- Holds two rod ends side by side on one pin, a strut's and an actuator's, on the rib of a morphing-wing truss.
- Datum: centre of the strut's ball, 14 mm above the rib. The actuator's ball is 17 mm along the pin.
- Each ball is 12.95 mm wide, with a 4.05 mm spacer between them. The rod ends' eyes are 16 mm across and lean up to 23°.
- The pin is 4.97 mm in diameter.
- The rib offers two M3 screws from behind, at (2.45, 2.35) and (-2.45, -2.35), and a 2 mm dowel at (4, -4), x being along the pin.
- The actuator can pull with 600 N at its peak.
- Twelve a year, used indoors.

All the fastening sits under the strut's ball, so the actuator pulls on an overhang. Of its 600 N, the lug on its own side takes 600 × 24.75 / 32.5 = 457 N. That bends the base where the screw and dowel holes leave about 8 mm of its 12 mm width. With a 4.5 mm base the stress is about 360 MPa. 6061 would yield at some 275 MPa; 7075-T6 holds to about 500.

The base can't grow much. Its top is 9.5 mm below the balls' centres, and the eyes reach a good 8 mm down.

The lugs are 2.5 mm thick and 30 mm apart, which leaves the balls and spacer 0.05 mm of play. Their mouths flare by 0.8 mm to lead the rod ends in. I mill the clevis from a block in three set-ups and ream both lugs in one pass at 5 mm, so that the pin runs true. The M3 threads go right through the base.

CAD program (CadQuery, mm):

```python
"""Double clevis."""

import cadquery as cq

BALL_H = 14
BALL_PITCH = 17
GAP, LUG_T, LUG_W, CLEVIS_BASE, FORK_LEAD = 13, 2.5, 12, 4.5, 0.8
CLEVIS_HALF = GAP / 2 + LUG_T
CLEVIS_HOLE = (2.45, 2.35)  # two M3 screws on a diagonal
DOWEL_D = 2
DOWEL_FIT = 0.02
DOWEL_AT = 4
PIN_D = 5


def fork(span, below, floor):
    """Two round-topped lugs about the bolt's axis x; the first ball is at the origin and the second at span."""
    block = (
        cq.Workplane("YZ", origin=(-CLEVIS_HALF, 0, 0))
        .moveTo(-LUG_W / 2, -below)
        .lineTo(LUG_W / 2, -below)
        .lineTo(LUG_W / 2, 0)
        .threePointArc((0, LUG_W / 2), (-LUG_W / 2, 0))
        .close()
        .extrude(span + 2 * CLEVIS_HALF)
    )
    left, right, top = -GAP / 2, span + GAP / 2, LUG_W / 2
    gap = (
        cq.Workplane("XZ")
        .polyline([(left, -floor), (right, -floor), (right, top - FORK_LEAD), (right + 2 * FORK_LEAD, top + FORK_LEAD),
                   (left - 2 * FORK_LEAD, top + FORK_LEAD), (left, top - FORK_LEAD)])
        .close()
        .extrude(LUG_W, both=True)
    )
    return (
        block.cut(gap)
        .copyWorkplane(cq.Workplane("YZ", origin=(span + CLEVIS_HALF, 0, 0)))
        .pushPoints([(0, 0)])
        .cskHole(PIN_D, PIN_D + 0.6, 90)  # reamed through both lugs
    )


span = BALL_PITCH

result = (
    fork(span, BALL_H, BALL_H - CLEVIS_BASE)
    .copyWorkplane(cq.Workplane("XY", origin=(0, 0, CLEVIS_BASE - BALL_H)))
    .pushPoints([(side * CLEVIS_HOLE[0], side * CLEVIS_HOLE[1]) for side in (-1, 1)])
    .hole(3, CLEVIS_BASE)  # M3
    .copyWorkplane(cq.Workplane("XY", origin=(0, 0, CLEVIS_BASE - BALL_H)))
    .pushPoints([(DOWEL_AT, -DOWEL_AT)])
    .hole(DOWEL_D + DOWEL_FIT, CLEVIS_BASE)
)
```
